A bedridden patient's foot lies in an open shell that hangs on the pedal of a trainer. This part is the shell's upright wall. Measure from the underside of the flat sole, with x from the pedal's axis toward the heel.

- Pedal hub: 41.3 mm outside, joined to the crank-side face, its axis 58 mm up at x = 0.
- Sole: 3.04 mm steel sheet, lies inside the wall, flush with its lower edge, and is welded to it.
- The wall must hold the heel from behind and the ankle on the crank's side. On the other side staff lay the foot in, so it should be low there.
- Room for a heel 80 mm wide and a foot about 240 long, widening toward the toes.
- Pedal force up to 300 N, acting about 50 mm from the hub's face.
- A soft trim for 3 mm sheet is pushed over the upper edge.
- Skin contact and disinfectant. 1,000 a year.

I make the wall as one strip of 3.04 mm S235, so there is no seam at the heel. It is laser-cut, rolled through 172 degrees at 45 mm outside radius, tumbled and later powder coated. A moulded shell would need a tool, and the hub wants a steel wall to be welded to.

The roll leaves 84 mm inside at the heel. Stopping 8 degrees short of a half turn opens the sides to about 109 mm at the toes.

On the crank's side the edge rises to about 99 mm near the pedal, which leaves at least 8 mm of sheet round the hub for its weld. It is 75 mm high where the heel's curve begins, slopes to 49 round the heel, and ends at 33 on the open side. The force's 15 Nm enter the wall round the hub's rim: 15,000 / (3.14 x 20.6) is about 230 Nmm per mm, which bends the 3.04 mm sheet there at roughly 150 MPa, against a yield of 235. The sheet also fits the trim.

The model, in FreeCAD:

```python
"""Far shell wall. One strip, rolled round the heel: high on the crank's side, low on the other. z = 0 is the sole's underside."""

import math
import FreeCAD as App
import Part
from FreeCAD import Vector

SHEET = 3.04  # 11 gauge
SHELL_TOE, SHELL_HEEL = -109, 98
SHELL_PEAK = (22, 107)
HEEL_R, HEEL_ROLL = 45, 172  # radius and angle of the wall round the heel
HEEL_HEIGHT = (75, 49)  # on the crank's side, on the other
OUTER_WALL = (184, 33)  # length, height at its end
Z = Vector(0, 0, 1)


def sin(degrees):
    return math.sin(math.radians(degrees))


def cos(degrees):
    return math.cos(math.radians(degrees))


def outline(*corners):
    """A face through corners (x, z); a third number rounds the corner."""
    points, ends = [Vector(c[0], 0, c[1]) for c in corners], []
    for k, (corner, point) in enumerate(zip(corners, points)):
        if len(corner) < 3:
            ends.append((point, None, point))
            continue
        size = corner[2]
        back = (points[k - 1] - point).normalize()
        on = (points[(k + 1) % len(points)] - point).normalize()
        half = back.getAngle(on) / 2
        reach = size / math.tan(half)
        crown = point + (back + on).normalize() * (size / math.sin(half) - size)
        ends.append((point + back * reach, crown, point + on * reach))
    edges = []
    for (start, crown, end), following in zip(ends, ends[1:] + ends[:1]):
        if crown is not None:
            edges.append(Part.Arc(start, crown, end).toShape())
        edges.append(Part.LineSegment(end, following[0]).toShape())
    return Part.Face(Part.Wire(edges))


def inner_wall_corners():
    return [(SHELL_HEEL, 0), (SHELL_HEEL, HEEL_HEIGHT[0]), (*SHELL_PEAK, 62), (SHELL_TOE + 2, 22, 18), (SHELL_TOE, 0)]


def outer_wall_corners():
    return [(0, 0), (0, HEEL_HEIGHT[1]), (OUTER_WALL[0] - 4, OUTER_WALL[1], 24), (OUTER_WALL[0], 0)]


def radial(angle):
    return Vector(sin(angle), -cos(angle), 0)


centre = Vector(SHELL_HEEL, HEEL_R, 0)
ramp = []
for k in range(-1, 10):
    angle, height = HEEL_ROLL * k / 8, HEEL_HEIGHT[0] + (HEEL_HEIGHT[1] - HEEL_HEIGHT[0]) * k / 8
    points = [centre + radial(angle) * r + Z * z for r, z in ((HEEL_R - 8, height), (HEEL_R + 5, height), (HEEL_R + 5, 100), (HEEL_R - 8, 100))]
    ramp.append(Part.makePolygon(points + points[:1]))

top = HEEL_HEIGHT[0] + 5
section = Part.Face(Part.makePolygon([Vector(SHELL_HEEL, y, z) for y, z in ((0, 0), (SHEET, 0), (SHEET, top), (0, top), (0, 0))]))
heel = section.revolve(centre, Z, HEEL_ROLL)
heel = heel.cut(Part.makeLoft(ramp, True, False, False, 8))

inner_wall = outline(*inner_wall_corners()).extrude(Vector(0, SHEET, 0))
outer_side = App.Placement(centre + radial(HEEL_ROLL) * HEEL_R, App.Rotation(Z, HEEL_ROLL))
outer_wall = outline(*outer_wall_corners()).extrude(Vector(0, SHEET, 0)).transformed(outer_side.toMatrix())

result = heel.fuse(inner_wall).fuse(outer_wall).removeSplitter()
Part.show(result)
```
